- Takes the drive from a toy truck's differential to a wheel that rises, falls and, at the front, steers.
- The two joint centres stay 37.8 mm apart, apart from play.
- Inner joint: a cup with a 5.6 mm bore, 9 mm outside, with two opposite slots 2.25 wide, open at the mouth. Swing 15 degrees.
- Outer joint: a steel cup with a 5.6 mm bore, crossed at its centre by a fixed 1.5 mm pin. Swing up to 32 degrees. Its mouth, 2.4 mm from the centre, is 8.0 mm across.
- The pin is fitted after the shaft is in the cup.
- Torque 0.215 N m with the motor at its peak and one axle gripping; 2,030 rpm.
- Runs in the open, in dust and damp. The yearly need is 400,000.

Both ends are 5.4 mm balls, so the cups centre the shaft and the pins carry the torque. The inner ball has two 2 mm pins moulded on, 8.6 from tip to tip, which slide in the slots. The outer ball has a slot 1.7 wide for the steel pin, shaped like an hourglass: narrow at the centre, and opening by 32 degrees each way so that the shaft can tilt along the pin.

The shank is 4 mm. At 32 degrees it needs a radius of 3.86 at the steel cup's mouth, which has 4.0, so it can't be much thicker. It sees 16 x 215 / (π x 4³) = 17 MPa, which calls for a stiff plastic: glass-filled nylon, in a mould that parts along the shaft. The slotted ball is weaker than the shank and needs a test. The inner ball is cored from two sides against sink.

CAD program (CadQuery, mm):

```python
"""Drive shaft."""

import math
import cadquery as cq

TYRE_R = 32.5
WHEEL_Z = TYRE_R
DRIVE_Z = 37.5  # centre shaft and differentials
INNER_X, KING_X = 19.5, 57  # ball centres of a drive shaft; the outer one lies on the kingpin
ARM = math.hypot(KING_X - INNER_X, DRIVE_Z - WHEEL_Z)
CUP_D = 9
BALL, DRIVE_D, DRIVE_PIN = 5.4, 4, 2
AXLE_PIN, AXLE_SWING = (1.5, 8), 32  # through the outer ball, which can swing so many degrees on it

waist, flare = AXLE_PIN[0] / 2 + 0.2, math.tan(math.radians(AXLE_SWING)) * BALL

ball = cq.Workplane("XY").sphere(BALL / 2).rotate((0, 0, 0), (0, 0, 1), 45)
pin = (
    cq.Workplane("XZ", origin=(0, CUP_D / 2 - 0.2, 0))
    .circle(DRIVE_PIN / 2)
    .extrude(CUP_D - 0.4)
)

# cored, against sink
core_r = 1.8 / 2
core_end_r = core_r + (BALL - 0.8) * math.tan(math.radians(4))
core = (
    cq.Workplane("XZ")
    .polyline([(0, 0.8), (core_r, 0.8), (core_end_r, BALL), (0, BALL)])
    .close()
    .revolve(360, (0, 0, 0), (0, 1, 0))
)

slot = (
    cq.Workplane("XZ", origin=(ARM, waist - 0.1, 0))
    .polyline([
        (waist + flare, -BALL),
        (waist, 0),
        (waist + flare, BALL),
        (-waist - flare, BALL),
        (-waist, 0),
        (-waist - flare, -BALL),
    ])
    .close()
    .extrude(2 * (waist - 0.1))
)

shaft = (
    cq.Workplane("YZ")
    .circle(DRIVE_D / 2)
    .extrude(ARM)
    .union(ball)
    .union(ball.translate((ARM, 0, 0)))
    .union(pin)
    .cut(core)
    .cut(core.mirror("XY"))
    .cut(slot)
)

result = shaft
```
